- Function: hinge pin between a steel link and the two ears around it, in a prosthetic knee.
- Datum: centre of the link, y = 0.
- Link: 21.9 mm wide, 10 mm bore; two load-carrying cheeks from y = 7.3 to 10.95 each side. Two M4 set screws at y = ±4.5 must stop the pin turning or sliding in it.
- Ears: dry composite bushes, 10 mm bore, from y = 11 to 20 each side. Nothing may stand out beyond y = 20, where other links pass.
- Worst load, estimated: 20 kN, half at each end, when the folded knee takes the wearer's weight.
- The pin is slid in from one side, and must come out again for service.
- Sweat and rain, no grease.
- Make 1,200 a year.

With 10 kN at each end, the pin bends between cheek and bush: 10 kN × 5.9 mm = 59 N m. That makes about 700 MPa at the section weakened by the flat, so the pin is stainless 420 hardened to 50 HRC. It is turned, the flat is milled, and the journal is ground to 9.98 mm after hardening.

The length is 38.2 mm, which leaves each end 0.9 mm inside the ears' outer faces. Both ends have a 0.5 mm chamfer to enter the bushes.

One flat, 14 mm long and 1 mm deep, lies in the middle. Both set screws press on it, so they hold the pin against turning, and the flat's ends stop it from sliding out. The flat ends at y = ±7, short of the cheeks at 7.3, so the cheeks bear on the full round. Loosening two screws frees the pin.

The model, in FreeCAD:

```python
"""Rear pin, centred on the origin. Its axis is z here, which is the brief's y."""

import FreeCAD as App
import Part
from FreeCAD import Vector

HALF_W = 20  # from the link's centre to the ears' outer faces
CHAMFER = 0.5
BUSH_BORE = 10
PIN_D = BUSH_BORE
JOURNAL_D = BUSH_BORE - 0.02
PIN_SUNK = 0.9  # the rear pins' ends lie just under the ears' faces
PIN_FLAT_L, PIN_FLAT = 14, 1
PIN_L = 2 * (HALF_W - PIN_SUNK)

pin = Part.makeCylinder(JOURNAL_D / 2, PIN_L, Vector(0, 0, -PIN_L / 2))
pin = pin.makeChamfer(CHAMFER, [e for e in pin.Edges if isinstance(e.Curve, Part.Circle)])
flat = Part.makeBox(
    2 * PIN_FLAT, PIN_D, PIN_FLAT_L,
    Vector(PIN_D / 2 - PIN_FLAT, -PIN_D / 2, -PIN_FLAT_L / 2),
)
pin = pin.cut(flat)

result = pin
Part.show(result)
```
